Design a holder that warms a steel glue block to 55 °C from its left side and stays on its leads when the glue block is taken away for washing.

The glue block's left face is flat, from y -37.5 to 31 and z 0 to 20. Measured from the nozzle's axis and the block's underside, it has M3 threads at (y, z) -14/5 and 18/5. Inside it a vertical glue chamber stands at y 0, and a feed runs forward from there at z 12. Nothing may hang below z 0, as the nozzle works close over the parts.

The heat comes from a cartridge, 4 x 30 mm and 15 W. A Pt100 probe, 3 x 24 mm, reads the temperature. Their leads must leave toward the rear. One per machine, 300 machines a year.

Aluminium 6061-T6 spreads the heat well, and at 42 x 18 x 7 mm the piece weighs only 12 g, so it follows the heater quickly. It is milled from plate, with both deep holes drilled from the rear end, where the leads come out.

It covers y -20 to 22, so it lies along the chamber and about half of the feed, and z 1 to 19, inside the glue block's own height. The 15 W passes through 756 mm² of contact, 0.02 W/mm².

The cartridge lies at z 14.7 in a 4.1 mm hole, the probe at z 9.7 in a 3.1 mm one, both in the middle of the thickness. That leaves 1.4 mm between them and about 1.45 mm from the cartridge to either face. Two countersunk M3 screws pass below both holes at z 5. Undo them, and the holder comes away with its leads still in place, as cartridge and probe are glued into their holes; these are 0.1 mm wider and would otherwise let them slide out.

The part in CadQuery (millimetres):

```python
"""Heater block. It lies along chamber and feed, and stays on its leads when the fluid block is taken away to be cleaned."""

import cadquery as cq

CLEARANCE = {3: 3.4, 4: 4.5, 5: 5.5, 6: 6.6, 8: 9}
fluid_half = 6
warmer_thick, warmer_y, warmer_z, warmer_screws = 7, (-20, 22), (1, 19), [(-14, 5), (18, 5)]
heater_z, heater_size, probe_z, probe_size = 14.7, (4, 30), 9.7, (3, 24)

warmer_face, warmer_middle = -fluid_half - warmer_thick, -fluid_half - warmer_thick / 2

warmer = (
    cq.Workplane("XY", origin=(warmer_face, warmer_y[0], warmer_z[0]))
    .box(warmer_thick, warmer_y[1] - warmer_y[0], warmer_z[1] - warmer_z[0], centered=False)
    .edges("|X")
    .fillet(1.5)
)

head = 2.24 * 3  # ISO 10642
warmer = (
    warmer.copyWorkplane(cq.Workplane("ZY", origin=(warmer_face, 0, 0)))
    .pushPoints([(z, y) for y, z in warmer_screws])
    .cskHole(CLEARANCE[3], head, 90)
)

for z, (d, length) in ((heater_z, heater_size), (probe_z, probe_size)):
    warmer = (
        warmer.copyWorkplane(cq.Workplane("ZX", origin=(warmer_middle, warmer_y[1], 0)))
        .pushPoints([(z, 0)])
        .hole(d + 0.1, length)
    )

result = warmer
```
